Background: two neighbouring ducts of a small quadcopter meet at a seam. This part ties their tops together; 100 a year.

Datum: the point where the ducts are closest, at their underside; x outward along the seam, z up.
- Duct axes: y = ±88.4 mm. Each inlet lip is an 8.4 mm round centred at radius 86.8, z = 31.6; its outer edge is at radius 88.
- Blade tips sweep radius 76.2 mm, below z = 29; the propellers are fitted from above.
- Lugs to be clamped end at z = 37. M3 threaded posts stand in them at x = -24.4 and 37. Each screw pulls 250 N. The inner one also holds the canopy, whose 1.4 mm tab lies on top of this part, under the screw's head.
- At x = 23.1 an antenna jack (6.35 mm thread, 13 mm long) comes up through a 10 mm relief in the lips. Its 9.4 x 0.5 mm washer lies below and its 1.6 mm nut above; at least 5.6 mm of thread must show.
- A landing puts 25 N of vertical shear on the seam.

The jack sets the thickest the part may be around it: 13 - 0.5 - 1.6 - 5.6 = 5.3 mm. At 4.4 mm, from z = 37 to 41.4, the part leaves 6.5 mm of thread. From x = -14 to 14 the seam is too narrow to print in, and only the 1.4 mm above the lips is left.

Two round ears, 7 mm in radius, bear on the lugs. Under a plain M3 head, 250 N on 16.4 mm² is 15 MPa, so the part is printed solid in ABS. The outer head sinks 1 mm.

Skirts 1.4 mm thick wrap both lips with 0.1 mm of play and hold the ducts sideways. They end at z = 31, above the blade tips. Their inner face is at radius 76.9 mm, so a propeller still passes from above with 0.7 mm to spare.

A 9.4 mm boss reaches 3 mm into the relief and supports the jack's washer. The joiner prints on its back, which keeps the faces toward the lips clean.

The part in build123d (millimetres):

```python
"""Upper joiner. Wraps the lips of two shrouds; its origin is where they are closest, at their underside."""

import math
from build123d import *

HALF_SPAN = 88.4  # from the origin to each shroud's axis, along y
INNER_POST, OUTER_POST, SOCKET_AT = -24.4, 37, 23.1  # along a seam, outward from where two shrouds are closest
POST_LENGTH = 37
M3_CLEAR = 3.4
HEAD_CLEAR = 6.6
PRINT_GAP = 0.3
DUCT_DEPTH = 40
DUCT_R = 78.4
LIP_R = 88
LIP_ROUND = 8.4
SOCKET_RELIEF = 10
JOINER_SKIN, SKIRT_DEPTH, SKIRT_IN, SKIRT_OUT = 1.4, 10.4, 16, 22.5  # the last two in degrees of the shroud
EAR_R, EAR_SINK = 7, 1
SOCKET_HOLE = 6.7  # prints as the 6.5 that an SMA jack needs
LIP_GAP = 0.1  # the joiner bears on the lugs; its skirts spring by what a print strays
JOINER_TOP = DUCT_DEPTH + JOINER_SKIN
ON_BED = (Align.CENTER, Align.CENTER, Align.MIN)
HANGING = (Align.CENTER, Align.CENTER, Align.MAX)


def polar(r, degrees):
    return Vector(r * math.cos(math.radians(degrees)), r * math.sin(math.radians(degrees)))


def skirt_plan(reach, inward):
    """The part of a seam between two radial cuts of each shroud; X runs outward along the seam."""
    inner, outer = (Vector(0, HALF_SPAN) + polar(reach, a - 90) for a in (-inward, SKIRT_OUT))
    near, far = (Vector(0, HALF_SPAN) + polar(LIP_R + 1, a - 90) for a in (-inward, SKIRT_OUT))
    half = [near, inner, outer, far]
    with BuildSketch() as plan:
        Polygon(*[(p.X, -p.Y) for p in half], *[(p.X, p.Y) for p in half[::-1]], align=None)
    return plan.sketch


crest, spring = DUCT_R + LIP_ROUND, DUCT_DEPTH - LIP_ROUND
back = LIP_ROUND + JOINER_SKIN + LIP_GAP
with BuildPart() as air:
    # The bore in front of a skirt
    with BuildSketch(Plane.XZ):
        with Locations((0, spring - 1)):
            Rectangle(crest, 2 * back, align=Align.MIN)
        with Locations((crest, spring)):
            Circle(back, mode=Mode.SUBTRACT)
    # The lip behind it
    with BuildSketch(Plane.XZ):
        with Locations((crest, spring)):
            Circle(LIP_ROUND + LIP_GAP)
        with Locations((LIP_R + PRINT_GAP, DUCT_DEPTH)):
            Rectangle(2 * back, 2 * back, align=Align.MAX, mode=Mode.INTERSECT)
    revolve(axis=Axis.Z)
with BuildPart() as joiner:
    with BuildSketch(Plane.XY.offset(JOINER_TOP)):
        add(skirt_plan(DUCT_R - 2 * JOINER_SKIN, SKIRT_IN))
    extrude(amount=-SKIRT_DEPTH)
    with BuildSketch(Plane.XY.offset(POST_LENGTH)):
        with Locations(((INNER_POST + OUTER_POST) / 2, 0)):
            SlotCenterToCenter(OUTER_POST - INNER_POST, 2 * EAR_R)
    extrude(amount=JOINER_TOP - POST_LENGTH)
    with Locations((0, HALF_SPAN), (0, -HALF_SPAN)):
        add(air.part, mode=Mode.SUBTRACT)
    # The seam stays open under the ears and where it is too narrow to print
    with BuildSketch(Plane.XY.offset(POST_LENGTH)):
        Rectangle(4 * OUTER_POST, 4 * EAR_R)
        with Locations((0, HALF_SPAN), (0, -HALF_SPAN)):
            Circle(crest, mode=Mode.SUBTRACT)
    extrude(amount=-SKIRT_DEPTH, mode=Mode.SUBTRACT)
    with Locations((0, 0, DUCT_DEPTH)):
        Box(4 * EAR_R, EAR_R, SKIRT_DEPTH, align=HANGING, mode=Mode.SUBTRACT)
    with Locations((SOCKET_AT, 0, POST_LENGTH)):
        Cylinder(SOCKET_RELIEF / 2 - PRINT_GAP, DUCT_DEPTH - POST_LENGTH, align=ON_BED)
    with Locations((SOCKET_AT, 0, JOINER_TOP)):
        Hole(SOCKET_HOLE / 2)
    with Locations((INNER_POST, 0, JOINER_TOP)):
        Hole(M3_CLEAR / 2)
    with Locations((OUTER_POST, 0, JOINER_TOP)):
        CounterBoreHole(M3_CLEAR / 2, HEAD_CLEAR / 2, EAR_SINK)

result = joiner.part
```
